This end frame closes a servo motor's rear, centres in its 78 mm housing bore and follows its outline of two crossed 96 × 64 mm bars, with a 3 mm dowel at (44, 0). From motor axis and housing joint, it holds a 35 × 11 mm bearing 2 to 13 mm inward, behind a 96 N spring; a tacho stator, 50 × 10 mm, 10.2 to 20.2 mm outward, with three M3 on a 58 mm circle from 30°, which also hold a 66 mm circuit board 26.2 to 27.8 mm outward; the motor's protective earth, with an M4 screw at (−21.6, −21.6), 20 mm outward; a cover at 38 mm, with M4 at (±27.6, ±27.6) and 3 mm dowels at x = ±43; and a connector block at y = −47, centred 19 mm outward, with 14 mm openings at x = ±15 and M2.5 at ±28.5 by ±15. Four M5 tie screws at (±39.8, ±21.6) press with 3.5 kN each when cold and about 6.4 kN at 100 °C, leads pass to the winding, dust stays out at 100 °C; 1,500 yearly.

Bearing and tacho must share one axis, and the walls must take screws from two sides. I mill and turn the shield from solid 6063.

- A 77.97 mm pilot, 5 mm long, centres it in the housing and carries an O-ring groove. The dowel stands in a slot, so it only sets the angle.
- The bearing's hub is 42 mm outside. Its bore runs down to a 3.5 mm web, which backs the spring.
- The tacho seat is 9.8 mm deep for a 10 mm stator, so clamps can pinch it.
- Pockets reach the web from the cover side. Diagonal ribs 8 mm wide stay for the M4 threads, and side walls 7 mm wide beside the connector openings take the M2.5 threads.
- Each tie hole has a recess 6.6 mm wide and 1.3 mm deep for a small O-ring, since it opens into the housing.
- Two 7 mm windows pass the winding's leads.
- Inside corners have a 5.2 mm radius for the cutter.

The part in FreeCAD (millimetres):

```python
"""Rear shield. The cover's face lies on z = 0 and the housing joint on z = 38; +z points into the motor."""

import math
import FreeCAD as App
import Part
from FreeCAD import Vector


def circle_of(d, count, start=0):
    """Evenly spaced (x, y) places on a pitch circle."""
    turns = [math.radians(start + 360 * k / count) for k in range(count)]
    return [(d / 2 * math.cos(a), d / 2 * math.sin(a)) for a in turns]


def corners_of(x, y):
    return [(x, y), (-x, y), (-x, -y), (x, -y)]


PLAY = 0.03  # a pilot is this much under its bore
NIP = 0.2  # what a clamp holds stands this much proud of the clamp's seat
PITCH = {2: 0.4, 2.5: 0.45, 3: 0.5, 4: 0.7, 5: 0.8, 6: 1, 8: 1.25}  # ISO 261
CLEAR = {2: 2.4, 2.5: 2.9, 3: 3.4, 4: 4.5, 5: 5.5, 6: 6.6, 8: 9}  # ISO 273
DOWEL_D, DOWEL_MOUTH = 3, 0.3  # ISO 2338, and the lead-in of its hole
DOWEL_SLOT_L, DOWEL_SLOT_W = 4, DOWEL_D + PLAY  # where a pilot or a first dowel centres a piece, the next dowel stands in a slot and only sets the angle
CORD_GROOVE_W = 2
CORD_GROOVE_DEPTH = 1.2
POCKET_R = 5.2  # inside corners of milled pockets
SWING = 136  # over the corners of the motor's square
REAR_SHIELD_L = 38
MOTOR_SQUARE, ARM_W, ARM_R, CHANNEL_D, CHANNEL_R = 96, 64, 4, 11.4, 1.5
MOTOR_PCD = 100
MOTOR_BOLTS = circle_of(MOTOR_PCD, 4, 45)
TIE_SCREWS = corners_of(39.8, 21.6)  # clear of the extruded walls of the housing's hollow corners
TIE_GLAND_D, TIE_GLAND = 6.6, 1.3  # an O-ring shuts each hole, which opens into the housing's hollow corner, and keeps the washer on its screw
FRAME_DOWEL, FRAME_DOWEL_DEEP = (44, 0), 5
REAR_BORE = 78
SHIELD_PILOT_L, SHIELD_GROOVE_Z = 5, 1.6
REAR_WEB_Z, REAR_ROOM_D, REAR_RING_ID, REAR_HUB_D, REAR_HUB_L = 34.5, 70, 71.5, 42, 13
REAR_POCKETS, REAR_RIB_W, DOWEL_BOSS_D = [(90, 53.6), (50, 88.4)], 8, 7
REAR_BEARING_OD = 35
REAR_SHAFT_HOLE = 24
TACHO_OD = 50
TACHO_L = 10
TACHO_Z = 18
TACHO_SEAT_OD = 55
TACHO_STOP_D = 47
TACHO_SCREWS, TACHO_TAP, TACHO_BOSS_D = circle_of(58, 3, 30), 10, 7.5
COVER_SCREWS, COVER_TAP = circle_of(78, 4, 45), 11.5
COVER_DOWELS, COVER_DOWEL_DEEP = circle_of(86, 2), 5.5
EARTH_RIB = 225
EARTH_SCREW = circle_of(61, 1, EARTH_RIB)
EARTH_TAP = 8.5
REAR_WEB_T = REAR_SHIELD_L - REAR_WEB_Z
LEAD_WINDOWS = [(-12.5, -29), (12.5, -29)]
LEAD_WINDOW_D = 7
PAD_Y, PAD_Z, PAD_OPENING = -47, REAR_SHIELD_L / 2, 14
REAR_PILOT_TOP, REAR_TOP = REAR_SHIELD_L + SHIELD_PILOT_L, REAR_SHIELD_L + REAR_HUB_L
REAR_SHIELD_SECTION = [
    (REAR_SHAFT_HOLE, REAR_WEB_Z), (TACHO_STOP_D, REAR_WEB_Z), (TACHO_STOP_D, TACHO_Z + TACHO_L - NIP), (TACHO_OD, TACHO_Z + TACHO_L - NIP), (TACHO_OD, TACHO_Z, 0.4),
    (REAR_ROOM_D, TACHO_Z), (REAR_ROOM_D, 0), (SWING, 0), (SWING, REAR_SHIELD_L), (REAR_BORE - PLAY, REAR_SHIELD_L), (REAR_BORE - PLAY, REAR_PILOT_TOP, 0.6),
    (REAR_HUB_D, REAR_PILOT_TOP), (REAR_HUB_D, REAR_TOP, 0.4), (REAR_BEARING_OD, REAR_TOP, 0.5), (REAR_BEARING_OD, REAR_SHIELD_L), (REAR_SHAFT_HOLE, REAR_SHIELD_L)]
SOCKET_X = 15
POWER_NECK_L = 20.5
SIGNAL_NECK_L = 16.5
NECKS = [(-SOCKET_X, POWER_NECK_L), (SOCKET_X, SIGNAL_NECK_L)]
BASE_SCREWS, BASE_TAP = corners_of(28.5, 15), 5.5

ORIGIN, X, Y, Z = Vector(0, 0, 0), Vector(1, 0, 0), Vector(0, 1, 0), Vector(0, 0, 1)


def up(points, z):
    """Places on a face that looks down, for holes and screws that go up."""
    return [App.Placement(Vector(x, y, z), App.Rotation(X, 180)) for x, y in points]


def inward(angle, radius, z, across=0):
    """A place on the side, for a hole or screw that goes in toward the axis."""
    return App.Placement(ORIGIN, App.Rotation(Z, angle)) * App.Placement(Vector(radius, across, z), App.Rotation(Y, 90))


def polygon_face(points):
    return Part.Face(Part.makePolygon(points + points[:1]))


def outline_of(section):
    """A section's corners as points on the XZ plane, with chamfers worked in."""
    points, out = [Vector(c[0] / 2, 0, c[1]) for c in section], []
    for k, (corner, here) in enumerate(zip(section, points)):
        if len(corner) == 2:
            out.append(here)
            continue
        for p in (points[k - 1], points[(k + 1) % len(points)]):
            out.append(here + (p - here).normalize() * corner[2])
    return out


def turned(*section):
    return polygon_face(outline_of(section)).revolve(ORIGIN, Z, 360)


def band(inner, outer, z, width):
    """A plain ring or a groove."""
    return turned((inner, z), (outer, z), (outer, z + width), (inner, z + width))


def cord_groove(d, z):
    return band(d - 2 * CORD_GROOVE_DEPTH, d + 1, z, CORD_GROOVE_W)


def drill_depth(d, deep):
    return deep + 2 * PITCH[d]


def tap_hole(d, deep):
    """A blind thread, with the tap drill running on under it."""
    core, floor = d - PITCH[d], drill_depth(d, deep)
    return turned((0, 0), (d, 0), (d, -deep), (core, -deep), (core, -floor), (0, -floor - 0.18 * core))


def plain_hole(d, deep):
    return turned((0, 0), (d, 0), (d, -deep), (0, -deep))


def dowel_hole(deep):
    """Reamed H7, with a lead-in."""
    return turned((0, 0), (DOWEL_D + 2 * DOWEL_MOUTH, 0), (DOWEL_D, -DOWEL_MOUTH), (DOWEL_D, -deep - 0.6), (0, -deep - 0.6 - 0.3 * DOWEL_D))


def dowel_slot(deep):
    """Milled along x, with a lead-in."""
    r, straight = DOWEL_SLOT_W / 2, DOWEL_SLOT_L - DOWEL_SLOT_W
    side = [(-r - DOWEL_MOUTH, 0), (-r, -DOWEL_MOUTH), (-r, -deep)]
    near = [Vector(0, y, z) for y, z in side]
    far = [Vector(0, -y, z) for y, z in reversed(side)]
    middle = polygon_face(near + far).extrude(Vector(straight, 0, 0)).translated(Vector(-straight / 2, 0, 0))
    end = polygon_face([ORIGIN] + near + [Vector(0, 0, -deep)]).revolve(ORIGIN, Z, 180).translated(Vector(straight / 2, 0, 0))
    return middle.fuse([end, end.rotated(ORIGIN, Z, 180)]).removeSplitter()


def sunk_hole(d, deep, sink_d, sink):
    return turned((0, 0), (sink_d, 0), (sink_d, -sink), (d, -sink), (d, -deep), (0, -deep))


def motor_outline():
    """The motor's cross-shaped section, with a round channel for a flange screw in each corner."""
    tip, side, r = MOTOR_SQUARE / 2, ARM_W / 2, CHANNEL_D / 2
    diagonal = math.sqrt(0.5)
    channel = Vector(MOTOR_BOLTS[0][0], MOTOR_BOLTS[0][1], 0)

    # the rounded tip of the arm
    tip_centre = Vector(tip - ARM_R, side - ARM_R, 0)
    tip_arc = [tip_centre + Vector(ARM_R, 0, 0), tip_centre + Vector(ARM_R * diagonal, ARM_R * diagonal, 0), tip_centre + Vector(0, ARM_R, 0)]

    # the rounded lip of the channel
    lip_y = side - CHANNEL_R
    lip_x = channel.x + math.sqrt((r + CHANNEL_R) ** 2 - (channel.y - lip_y) ** 2)
    lip_centre = Vector(lip_x, lip_y, 0)
    lip_start = Vector(lip_x, side, 0)
    lip_end = channel + (lip_centre - channel) * (r / (r + CHANNEL_R))
    lip_mid = lip_centre + ((lip_start + lip_end) * 0.5 - lip_centre).normalize() * CHANNEL_R
    lip_arc = [lip_start, lip_mid, lip_end]

    def across(p):
        return Vector(p.y, p.x, 0)

    corner = [
        Part.Arc(*tip_arc).toShape(),
        Part.LineSegment(tip_arc[2], lip_start).toShape(),
        Part.Arc(*lip_arc).toShape(),
        Part.Arc(lip_end, channel - Vector(r * diagonal, r * diagonal, 0), across(lip_end)).toShape(),
        Part.Arc(*[across(p) for p in reversed(lip_arc)]).toShape(),
        Part.LineSegment(across(lip_start), across(tip_arc[2])).toShape(),
        Part.Arc(*[across(p) for p in reversed(tip_arc)]).toShape(),
        Part.LineSegment(across(tip_arc[0]), Vector(-tip_arc[0].y, tip, 0)).toShape()]
    edges = [e.rotated(ORIGIN, Z, 90 * k) for k in range(4) for e in corner]
    return Part.Face(Part.Wire(edges))


def rear_pockets():
    """One in each arm, between the ribs that take the cover's screws."""
    def plate(length, width):
        return Part.makePlane(length, width, Vector(-length / 2, -width / 2, 0))

    # where the cutter's centre can go
    arms = [plate(length - 2 * POCKET_R, width - 2 * POCKET_R) for length, width in REAR_POCKETS]
    walls = [plate(SWING, REAR_RIB_W + 2 * POCKET_R).rotated(ORIGIN, Z, turn) for turn in (45, -45)]
    # each circle starts at an angle that lies outside the pockets
    for places, d, start in [([(0, 0)], TACHO_SEAT_OD, 45), (TACHO_SCREWS, TACHO_BOSS_D, 90), (COVER_DOWELS, DOWEL_BOSS_D, 90)]:
        for x, y in places:
            centre = Vector(x, y, 0)
            disc = Part.Face(Part.Wire(Part.makeCircle(d / 2 + POCKET_R, centre)))
            walls.append(disc.rotated(centre, Z, start))
    paths = arms[0].fuse(arms[1]).cut(walls)
    return [face.makeOffset2D(POCKET_R) for face in paths.Faces]


def make_rear_shield():
    shield = motor_outline().extrude(Vector(0, 0, REAR_TOP))
    shield = shield.common(turned(*REAR_SHIELD_SECTION))
    for pocket in rear_pockets():
        shield = shield.cut(pocket.extrude(Vector(0, 0, REAR_WEB_Z)))
    shield = shield.cut(band(REAR_HUB_D, REAR_RING_ID, REAR_SHIELD_L, SHIELD_PILOT_L))
    shield = shield.cut(cord_groove(REAR_BORE, REAR_SHIELD_L + SHIELD_GROOVE_Z))
    shield = shield.cut(Part.makeBox(SWING, 10, REAR_TOP + 2, Vector(-SWING / 2, PAD_Y - 10, -1)))  # the seat of the connector block
    for places, hole in [
        (up(TIE_SCREWS, REAR_WEB_Z), sunk_hole(CLEAR[5], REAR_WEB_T, TIE_GLAND_D, TIE_GLAND)),
        (up(LEAD_WINDOWS, REAR_WEB_Z), plain_hole(LEAD_WINDOW_D, REAR_WEB_T)),
        (up(COVER_SCREWS, 0), tap_hole(4, COVER_TAP)),
        (up(COVER_DOWELS, 0), dowel_hole(COVER_DOWEL_DEEP)),
        (up(TACHO_SCREWS, TACHO_Z), tap_hole(3, TACHO_TAP)),
        (up(EARTH_SCREW, TACHO_Z), tap_hole(4, EARTH_TAP)),
        ([App.Placement(Vector(FRAME_DOWEL[0], FRAME_DOWEL[1], REAR_SHIELD_L), App.Rotation())], dowel_slot(FRAME_DOWEL_DEEP)),
        ([inward(270, -PAD_Y, PAD_Z, x) for x, _ in NECKS], plain_hole(PAD_OPENING, 5)),
        ([inward(270, -PAD_Y, PAD_Z + z, x) for x, z in BASE_SCREWS], tap_hole(2.5, BASE_TAP))]:
        for place in places:
            shield = shield.cut(hole.transformed(place.toMatrix()))
    return shield.removeSplitter()


result = make_rear_shield()
Part.show(result)
```
